This part carries a small motorised slide and bolts it to a bench. Measure from the middle of its near end, at bench level.

- Bench: M3 threads at 10 mm each side of centre, 30, 130 and 230 mm along.
- Guide rail: 12 mm wide, underside at height 8, ten M3 x 8 screws every 25 mm from 17.5. They reach 4.5 below the rail.
- End plates: 30 wide, 7 thick, outer faces 260 apart, feet at height 6. Each is held from below by two M3 x 8 screws, 10 each side of centre and 4 from the end, entering it by 5.2. A 3 x 6 dowel, 3.5 from the end, stands 1.8 up into it.
- The guide block, 27 wide, passes at height 11.

The rail brings down 26 N and a tipping moment of 2.7 N m. Sensors may later be screwed to both sides with M3. Dry indoor use. We need 400 a year, and one special tool may be paid for.

The section is nearly the same all along, so I put the special tool into an extrusion die. The bar is 6063-T6, 30 wide, sawn to 260 and anodised after milling.

The floor is at 9, and a 12.1 wide seat milled down to 8 takes the rail. A groove 11 x 0.5 underneath leaves two outer lands on the bench, so the base can't rock on its middle. It also leaves 7.5 of metal for the rail's threads, which need 4.5.

Both ends are stepped down to 6 for the plates. Their screw heads sink 3.2 from below, clear of the bench, with 2.8 left to clamp. The dowel holes are reamed 2.98 for a press fit.

The bench screws sit in counterbores 4.5 deep, so their heads stay 1.5 under the floor. Side holes for sensors are at height 6.5. The middle pair breaks into the counterbores and keeps barely 2 mm of thread; I accept that for light sensors.

The model, in build123d:

```python
"""Lower base."""

import math
from build123d import *

WIDTH = 30
LOWER_STROKE = 200
DEAD_LENGTH = 60  # a base is this much longer than its stroke
LOWER_LENGTH = LOWER_STROKE + DEAD_LENGTH
EDGE = 0.3  # edge break and lead-in
M3, M3_PITCH, M3_CORE, M3_CLEAR, M3_SINK = 3, 0.5, 2.5, 3.4, 6
THREAD_SPARE = 0.5  # full thread beyond a screw's tip
TAP_LEAD = 2.5 * M3_PITCH  # a tap of form C goes this much deeper than the full thread
RUN_OUT = 0.8  # a blind hole is drilled this much deeper than it is tapped
DRILL_POINT = 140
TONGUE_SCREW = 12
RAIL_WIDTH = 12
RAIL_PITCH = 25
RAIL_SETBACK = 9  # from each end of the base
LIP_WIDTH, LIP_TOP, FLOOR, RAIL_SEAT, STEP = 1, 11, 9, 8, 6
UNDER_GROOVE, GROOVE_DEEP = 11, 0.5
SEAT_WIDTH = RAIL_WIDTH + 0.1
ROW_SPAN = 20  # across the two rows of holes beside the rail
LOWER_MOUNTS = (-100, 0, 100)
MOUNT_SINK_DEEP = 4.5
SENSOR_HEIGHT, SENSOR_THREAD = 6.5, 4  # side holes for limit sensors; the lower base's middle pair opens into counterbores
SENSOR_FROM_END = 13.5
FOOT_SCREW_FROM_END, FOOT_SINK_DEEP = 4, 3.2  # the end plates' screws from below
DOWEL = 3
DOWEL_DEEP = 4.2
DOWEL_HOLE, DOWEL_DRILL, REAMER_ROOM = 2.98, 2.8, 0.5  # 0.02 of press
PLATE = 7
SLOT_DEEP = 2
TONGUE = 7
BACK_SLOT = (DOWEL + 1, DOWEL + 0.05)  # not cut in this part: slots is empty below
TONGUE_THREAD = TONGUE_SCREW - TONGUE + THREAD_SPARE
ON_FLOOR = (Align.CENTER, Align.CENTER, Align.MIN)


def pair(span):
    return (-span / 2, span / 2)


def rows(span, places):
    return [(x, y) for y in places for x in pair(span)]


def rail_holes(length):
    count = int((length - 2 * RAIL_SETBACK) // RAIL_PITCH) + 1
    return [length / 2 + (k - (count - 1) / 2) * RAIL_PITCH for k in range(count)]


def plate_seats(length):
    return (PLATE / 2, length - PLATE / 2)


def foot_screws(length):
    return rows(ROW_SPAN, (FOOT_SCREW_FROM_END, length - FOOT_SCREW_FROM_END))


def sensor_holes(length):
    return (SENSOR_FROM_END, length / 2, length - SENSOR_FROM_END)


LOWER_MOUNT_HOLES = rows(ROW_SPAN, [LOWER_LENGTH / 2 + y for y in LOWER_MOUNTS])
BASE_HALF = [(UNDER_GROOVE / 2, GROOVE_DEEP), (UNDER_GROOVE / 2, 0), (WIDTH / 2, 0), (WIDTH / 2, LIP_TOP),
             (WIDTH / 2 - LIP_WIDTH, LIP_TOP), (WIDTH / 2 - LIP_WIDTH, FLOOR)]
BASE_SECTION = BASE_HALF + [(-x, z) for x, z in reversed(BASE_HALF)]


def point_of(drill):
    return drill / 2 / math.tan(math.radians(DRILL_POINT / 2))


def blind_m3(thread):
    """The room of a blind M3 hole, from z = 0 down: countersink, full thread, the tap's lead, run-out and the drill's point."""
    tapped = thread + TAP_LEAD
    drilled = tapped + RUN_OUT
    with BuildPart(mode=Mode.PRIVATE) as hole:
        with BuildSketch(Plane.XZ):
            Polygon((0, 0), (0, -drilled - point_of(M3_CORE)), (M3_CORE / 2, -drilled), (M3_CORE / 2, -tapped),
                    (M3 / 2, -tapped), (M3 / 2, -EDGE), (M3 / 2 + EDGE, 0), align=None)
        revolve(axis=Axis.Z)
    return hole.part


def dowel_hole(deep):
    """The room of a reamed hole for a pressed dowel, from z = 0 down; the dowel stops where the reaming ends."""
    drilled = deep + REAMER_ROOM
    with BuildPart(mode=Mode.PRIVATE) as hole:
        with BuildSketch(Plane.XZ):
            Polygon((0, 0), (0, -drilled), (DOWEL_DRILL / 2, -drilled), (DOWEL_DRILL / 2, -deep),
                    (DOWEL_HOLE / 2, -deep), (DOWEL_HOLE / 2, -EDGE), (DOWEL_HOLE / 2 + EDGE, 0), align=None)
        revolve(axis=Axis.Z)
    return hole.part


def facing(at, normal):
    return Location(Plane(origin=at, z_dir=normal))


length = LOWER_LENGTH
mounts = LOWER_MOUNT_HOLES
tapped = ()
blind = ()
slots = ()

with BuildPart() as bar:
    with BuildSketch(Plane.XZ):
        Polygon(*BASE_SECTION, align=None)
    extrude(amount=-length)
    with Locations((0, length / 2, RAIL_SEAT)):  # seat for a size 12 rail
        Box(SEAT_WIDTH, length, FLOOR, align=ON_FLOOR, mode=Mode.SUBTRACT)
    with Locations(*[(0, y, STEP) for y in plate_seats(length)]):  # steps for the end plates
        Box(WIDTH, PLATE, LIP_TOP, align=ON_FLOOR, mode=Mode.SUBTRACT)
        add(dowel_hole(DOWEL_DEEP), mode=Mode.SUBTRACT)
    with Locations(*[facing((x, y, 0), (0, 0, -1)) for x, y in foot_screws(length)]):
        CounterBoreHole(M3_CLEAR / 2, M3_SINK / 2, FOOT_SINK_DEEP)
    with Locations(*[(0, y, RAIL_SEAT) for y in rail_holes(length)]):
        Hole(M3 / 2)
    for x, y in tapped:
        with Locations((x, y, FLOOR)):
            CounterSinkHole(M3 / 2, M3 / 2 + EDGE, counter_sink_angle=90)
    with Locations(*[(x, y, FLOOR) for x, y in mounts]):
        CounterBoreHole(M3_CLEAR / 2, M3_SINK / 2, MOUNT_SINK_DEEP)
    with Locations(*[facing((x, y, SENSOR_HEIGHT), (x, 0, 0)) for x, y in rows(WIDTH, sensor_holes(length))]):
        add(blind_m3(SENSOR_THREAD), mode=Mode.SUBTRACT)
    for x, y in blind:
        with Locations(facing((x, y, 0), (0, 0, -1))):
            add(blind_m3(TONGUE_THREAD), mode=Mode.SUBTRACT)
    for y in slots:
        with BuildSketch(Plane.XY.offset(GROOVE_DEEP)):
            with Locations((0, y)):
                SlotOverall(*BACK_SLOT, rotation=90)
        extrude(amount=SLOT_DEEP, mode=Mode.SUBTRACT)
        chamfer(bar.edges(Select.LAST).group_by(Axis.Z)[0], EDGE)

result = bar.part
```
